Two screws at the front of a drone's wing each pull up with about 350 N on a 6 mm plywood plate that spans the pod, and the plate needs reinforcing there. Take the midpoint between the screws as datum. They stand 80 mm to each side, in 16 mm round spacers that rise from the plate. The hull's inner walls are about 142 mm to each side. The plate begins 107 mm ahead of the datum, and a window 116 mm wide opens from 29 mm ahead of it toward the rear, for wiring. Two M3 button heads, 5.7 mm across, stand on the plate 36 mm ahead and 73 mm to each side. The wing's underside is 6.5 mm above the plate. The yearly need is 100.

Each screw pulls 62 mm in from the hull, so the plate is bent across the pod with 350 N × 62 mm = 21.7 N m. Ahead of the window, 78 mm of 6 mm plate would see 46 MPa, which is close to plywood's strength.

A second layer of 4 mm plywood, bonded on top, makes 10 mm over a full-width strip 58 mm long and brings the stress to about 22 MPa. It still leaves 2.5 mm under the wing. The face grain runs from hull to hull, along the bending.

The piece reaches both hull walls, so the load goes out to them, and runs from 87 mm ahead of the screws to 43 mm behind. It repeats the plate's window. Two 16.4 mm holes fit over the spacers and locate it during bonding, and two 8 mm holes clear the screw heads. All of it is one laser-cut outline.

The part in CadQuery (millimetres):

```python
"""Plate doubler. Its face grain runs from hull to hull, and the front spacers locate it.

X runs aft. The origin lies 52 mm ahead of the midpoint between the two screws, and Z = 0 is the top of the 6 mm plate."""

import math
import cadquery as cq

BOND = 0.2  # glue line
THICK_PLY = 4
SKIN_GLUE = 0.12  # from the hull's inner wall to the piece's edge
POD_SCREWS = ((52, 80), (172, 120))  # x, y of the wing's screws; only the front pair passes through this piece
POD = [(-545, 7, 221, 228, 235, 2.0, 2.0), (-520, 30, 200, 232, 262, 2.0, 2.0), (-480, 58, 180, 239, 295, 2.1, 2.0), (-425, 86, 162, 248, 326, 2.2, 2.0),
       (-350, 111, 146, 261, 350, 2.2, 2.0), (-250, 131, 136, 277, 361, 2.2, 2.0), (-140, 141, 132, 296, 361, 2.2, 2.2), (-50, 143, 131, 309, 358, 2.2, 2.8),
       (100, 143, 135, 319, 354, 2.2, 2.6), (200, 140, 143, 321, 348, 2.2, 2.2), (285, 131, 157, 320, 343, 2.2, 2.0), (370, 110, 177, 308, 338, 2.3, 2.0),
       (460, 77, 207, 293, 331, 2.5, 2.2), (535, 44, 234, 280, 322, 3.0, 3.0)]
POD_WALL = 1.0
WING_PLATE_Z = 316.5  # top of the 6 mm plate in POD's heights, which count from 316.5 mm below the piece's Z = 0
WING_PLATE_WINDOW = (118, 190, 116, 14)
DOUBLER_X, HEAD_ROOM = (-35, 95), 8  # the piece's two ends along X; its holes for the two M3 button heads
POWER_SHELF = (118, 220, 170)
SPACER_D = 16


def sin(angle):
    return math.sin(math.radians(angle))


def cos(angle):
    return math.cos(math.radians(angle))


def steps(a, b, count):
    return [a + (b - a) * k / count for k in range(count + 1)]


def row_at(rows, x):
    """The sizes at x, on curves that pass through the rows and never overshoot them."""
    rates = [[(v - u) / (b[0] - a[0]) for u, v in zip(a, b)] for a, b in zip(rows, rows[1:])]
    slopes = [rates[0], *([2 * p * q / (p + q) if p * q > 0 else 0 for p, q in zip(a, b)] for a, b in zip(rates, rates[1:])), rates[-1]]
    k = min(max(sum(r[0] <= x for r in rows) - 1, 0), len(rows) - 2)
    h = rows[k + 1][0] - rows[k][0]
    t = (x - rows[k][0]) / h
    return [(1 + 2 * t) * (1 - t) ** 2 * a + t * (1 - t) ** 2 * h * p + t * t * (3 - 2 * t) * b + t * t * (t - 1) * h * q for a, b, p, q in zip(rows[k], rows[k + 1], slopes[k], slopes[k + 1])][1:]


class Arch:
    """A section from its crown to its rim, where it is 2 x half wide. It runs on a quarter past the rim, which gives the draft. n: 2 is an ellipse, 3 is full."""

    def __init__(self, half, rim, crown, n):
        self.base, self.high, self.n = rim - (crown - rim) / 4, 1.25 * (crown - rim), n
        self.half = half / (1 - 0.2**n) ** (1 / n)

    def at(self, angle):
        """angle runs from 0 at the crown to 90 at the side."""
        reach = (abs(sin(angle)) ** self.n + abs(cos(angle)) ** self.n) ** (-1 / self.n)
        return cq.Vector(self.half * reach * sin(angle), self.base + self.high * reach * cos(angle))


def hull(x):
    half, belly, chine, _, n, _ = row_at(POD, x)
    return Arch(half, chine, belly, n)


def arch_points(arch_at, x, wall=0, angles=steps(-90, 90, 20)):
    """(y, z) along the section at x, wall under the surface."""
    here, ahead, behind, out = arch_at(x), arch_at(x - 0.1), arch_at(x + 0.1), []
    for a in angles:
        way = (here.at(a + 0.1) - here.at(a - 0.1)).normalized()
        inward = cq.Vector(way.y, -way.x) * math.copysign(1, here.high)
        p = here.at(a) + inward * (wall * math.hypot(1, (behind.at(a) - ahead.at(a)).dot(inward) / 0.2))
        out.append((p.x, p.y))
    return out


def spots(*places):
    return [(x, side * y) for x, y in places for side in (1, -1)]


LINE = POD_WALL + SKIN_GLUE  # from the hull's outside to the piece's edge


def inside(arch_at, x, z, wall=LINE):
    """The y at which the section at x, wall under the surface, passes the height z."""
    points = arch_points(arch_at, x, wall, steps(0, 90, 90))
    (y0, z0), (y1, z1) = next(((a, b) for a, b in zip(points, points[1:]) if (a[1] - z) * (b[1] - z) <= 0), points[-2:])
    return y0 + (y1 - y0) * (z - z0) / (z1 - z0)


def floor_between(x0, x1, z):
    """A level plate's outline from hull to hull."""
    right = [(x, -inside(hull, x, z)) for x in steps(x0, x1, 8)]
    left = [(x, -y) for x, y in reversed(right)]
    parameters = list(range(len(right)))
    return (
        cq.Workplane("XY")
        .spline(right, parameters=parameters)
        .lineTo(*left[0])
        .spline(left, parameters=parameters)
        .close()
    )


HANGERS = spots((POWER_SHELF[0] - (POWER_SHELF[1] - 16) / 2, (POWER_SHELF[2] - 24) / 2))

window_x, window_length, window_width, window_radius = WING_PLATE_WINDOW
window = (
    cq.Workplane("XY")
    .center(window_x, 0)
    .rect(window_length, window_width)
    .extrude(THICK_PLY)
    .edges("|Z")
    .fillet(window_radius)
)

doubler = (
    floor_between(*DOUBLER_X, WING_PLATE_Z)
    .extrude(THICK_PLY)
    .cut(window)
    .pushPoints(spots(POD_SCREWS[0]))
    .circle(SPACER_D / 2 + BOND)
    .cutBlind(THICK_PLY)
    .pushPoints(HANGERS)
    .circle(HEAD_ROOM / 2)
    .cutBlind(THICK_PLY)
)

result = doubler
```
